At the end of its opening stroke a gripper's piston needs a soft stop against the cylinder's upper wall.

- The stop rides on the piston: it sits on a flat collar 19 mm across, in a groove 11 mm in diameter and 2 mm wide. The rod above the groove is 11.93 mm and the stop has to pass over it.
- Collar and wall must be 2 mm apart when the stop meets the wall. If it is then squeezed by more than about 0.5 mm, the gripper's levers strike the guide above them.
- The wall has a 12.6 mm opening in the middle.
- A coil spring, 19.9 mm inside, surrounds it and must not be touched.
- At 8 bar it is held against the wall with about 320 N, and the hardest blow is an estimated 0.05 J.
- Greased, up to 60 °C, 3,000 a year.

A flat ring does this, so it can be die-cut from 2 mm sheet with no mould. The sheet is polyurethane rubber of 95 Shore A, which withstands the grease. The groove fixes the 11 mm hole. Rubber stretches the 8% needed to pass the rod and then snaps into place without glue.

The outside diameter is the free choice. At 18 mm the ring is fully backed by the collar and presses on about 129 mm² of wall, so 320 N gives 2.5 MPa. It also starts 0.95 mm clear of the spring all round, which is room to bulge when squeezed, but only for a hard rubber. At 95 Shore A, with a modulus of about 40 MPa, the ring gives 2.5 / 40 = 6.2%, or 0.12 mm, so at 8 bar collar and wall are 1.88 mm apart. Its rim moves out by about 3% of its 9 mm radius, 0.28 mm, and 0.67 mm stays free. Greased rubber of 70 Shore A would give about 0.6 mm, press on the spring and let the levers strike. The hardest blow squeezes it more, as the air may push on meanwhile. The ring's stiffness is 40 x 129 / 2 = 2,580 N/mm, so even with all 320 N behind the blow it stops the piston in about 0.36 mm: it then takes up 2,580 x 0.36² / 2 = 167 N·mm, and blow and air bring 50 + 320 x 0.36 = 165 N·mm. The levers stay clear, and the rim moves out by about 0.8 mm and just misses the spring. At 90 Shore A the same blow could take 0.62 mm, and the levers would strike. The sheet softens when warm, so the blow has to be tested at 8 bar and 60 °C. How far it sets over millions of blows has to be tested, since that shifts the open position.

The model, in build123d:

```python
"""Bumper."""

from build123d import *

BUMPER_D, BUMPER_BORE, BUMPER_H = 18, 11, 2
ON_BASE = (Align.CENTER, Align.CENTER, Align.MIN)
outer = BUMPER_D
inner = BUMPER_BORE
height = BUMPER_H

with BuildPart(mode=Mode.PRIVATE) as tube:
    Cylinder(outer / 2, height, align=ON_BASE)
    Hole(inner / 2)

result = tube.part
```
